A transfer cart's cross beams lie on top of two main I-beams and reach out past them to the wheels. We need a stiffener for the corner below each overhang, 1,400 a year. Measured from the outer face of the I-beam's web and the top of its bottom flange, both flanges stick out 44 mm (at the foremost two places the bottom one is missing), the top flange's underside is at 150 mm and the cross beam's underside at 175 mm. The cross beam is a 100 × 60 × 8 channel standing 100 high, with a section modulus of 48.6 cm³. At the wheels the plate stands under the free edge of the channel's lower flange, its middle 42 mm from the channel's web. At worst a wheel pushes it up with 15.7 kN, 440 mm out from the web. The frame is welded, then painted.

Unsupported, the channel sees 15.7 kN × 440 mm = 6.9 kN m at the web, or 142 MPa. A plate reaching 195 mm out moves the end of the bare channel to where the moment is 15.7 × 245 = 3.8 kN m, or 79 MPa. That sets the reach. It relieves only the overhang: just inside the main beam the channel is bare again and still carries the 6.9 kN m, or 142 MPa, since the open I-beam takes hardly any of it in twist. The channel is of S355 too, which yields at 355 MPa, so it holds 2.5 times over.

At the casters the nose has no firm hold without a stiffener in the channel. Only the channel's 8 mm flange joins it to the channel's web there, and 15.7 kN × 42 mm, spread over the 136 mm of joint, would bend that flange to 455 MPa, past yield. So before the frame is made, the cross beam's designer must add a 10 mm stiffener of 83 × 50 mm inside the channel above each of these noses, welded to the channel's web and both its flanges. Standing 83 mm high, it has a section modulus of 10 × 83² / 6 = 11.5 cm³, and takes the same moment at 57 MPa.

It is laser-cut from 10 mm S355, one flat piece with no bends. The plate fills the beam's side from flange to flange, so the force goes into the web over most of its height and does not bend the top flange alone. Its foot stops 5 mm short of the flange's edge. The 15 mm snipes at the web clear the beam's own long welds, and a slanted notch passes the top flange's edge. The sloping lower edge ends in a nose 30 mm high under the cross beam, so there is no thin tip to burn away in welding.

The plate is 149 mm high between flanges 150 mm apart, and 174 mm high under the cross beam's 175 mm. Without that 1 mm of play it would jam in the welded beam. The fillet welds bridge the gap.

The part in build123d (millimetres):

```python
"""Gusset. It fills the main beam's outer side and reaches out under a cross beam; the origin lies on the web, on the bottom flange."""

from build123d import *

BEAM_H = 200
FLANGE_W = 100
FLANGE_T = 25
WEB_T = 12
GUSSET_T, GUSSET_REACH, GUSSET_SNIPE = 10, 195, 15
GUSSET_PLAY = 1  # under the top flange and the cross beam, so that it goes into the welded beam

high, flange, s = BEAM_H - 2 * FLANGE_T - GUSSET_PLAY, (FLANGE_W - WEB_T) / 2, GUSSET_SNIPE
with BuildPart() as gusset:
    with BuildSketch():
        Polygon((s, 0), (flange - 5, 0), (GUSSET_REACH, high - 5), (GUSSET_REACH, high + FLANGE_T), (flange + s, high + FLANGE_T), (flange, high), (s, high), (0, high - s), (0, s), align=None)
    extrude(amount=GUSSET_T)

result = gusset.part
```
